A lifting cylinder hangs by its rear eye between two lugs under an overhead carriage, and this part is what it hangs on. The eye is 50 mm wide and the lugs are each 15 mm thick with 51 mm between them; all three have 16 mm bores in line. The cylinder pulls down with up to 2,720 N and swings only slightly as it lines itself up. The joint must come apart for service with hand tools and must not creep out over years of use indoors. Twenty are needed a year.

A plain headed pin does this, turned from C45 bar and zinc-plated. The shank is 15.94 mm, which slides into the 16 mm bores by hand.

The lugs' outer faces are 81 mm apart. The shank gives 81.4 mm between head and groove, so the circlip still goes on if the plates come out slightly thick. The 22 mm head, 3 mm thick, stops one end. At the other a standard 16 mm circlip sits in a groove of 15.2 mm, with 3 mm of pin beyond it.

With 2,720 N shared by two lugs, shear is 1,360 N / 200 mm² = 7 MPa. Bending across the wide eye matters more: 1,360 N x 20.5 mm gives 70 MPa, still low for C45, so the pin needs no hardening.

CAD program (build123d, mm):

```python
"""Cylinder pin."""

from build123d import *

LEAD_IN = 0.5  # chamfer on turned ends, shoulders and bores
RUN = 0.06
PLATE_PLAY = 0.4  # end play that outlasts the thickness of rolled plate
CIRCLIP = {12: (11.5, 1, 2), 16: (15.2, 1, 2.4), 35: (33, 1.5, 3.9)}  # DIN 471: groove, thickness, width
FRAME_T = 15
EYE_W = 50
PIN_D = 16


def envelope(steps, inside=False):
    """The diameters of (diameter, length) steps with their grooves filled."""
    high, low = (min, max) if inside else (max, min)
    sizes = [d for d, _ in steps]
    return [low(high(sizes[: k + 1]), high(sizes[k:])) for k in range(len(sizes))]


def contour(steps, inside=False):
    """(r, z) along (diameter, length) steps from z = 0 up, with a lead-in at each open corner."""
    way, filled, points, z = -1 if inside else 1, envelope(steps, inside), [], 0
    for k, (d, length) in enumerate(steps):
        first, last = [d > 0 and d == filled[k] and (j in (-1, len(steps)) or way * (d - filled[j]) > 2 * LEAD_IN) for j in (k - 1, k + 1)]
        points += [(d / 2 - way * LEAD_IN, z), (d / 2, z + LEAD_IN)] if first else [(d / 2, z)]
        z += length
        points += [(d / 2, z - LEAD_IN), (d / 2 - way * LEAD_IN, z)] if last else [(d / 2, z)]
    return [p for p, before in zip(points, [None, *points]) if p != before]


def spun(points, mode=Mode.ADD):
    with BuildSketch(Plane.XZ) as section:
        Polygon(*points, align=None)
    revolve(section.sketch, Axis.Z, mode=mode)


def length_of(steps):
    return sum(length for _, length in steps)


def turned(outside, inside=None):
    spun(contour(outside) + contour(inside or [(0, length_of(outside))], True)[::-1])


def groove(d):
    return CIRCLIP[d][0], CIRCLIP[d][1] + 0.1


def headed_pin(d, grip):
    """From the tip up to the head, with a circlip's groove."""
    return [(d - RUN, 3), groove(d), (d - RUN, grip + PLATE_PLAY), (d + 6, 3)]


CYLINDER_PIN = headed_pin(PIN_D, EYE_W + 1 + 2 * FRAME_T)

with BuildPart() as part:
    turned(CYLINDER_PIN)

result = part.part
```
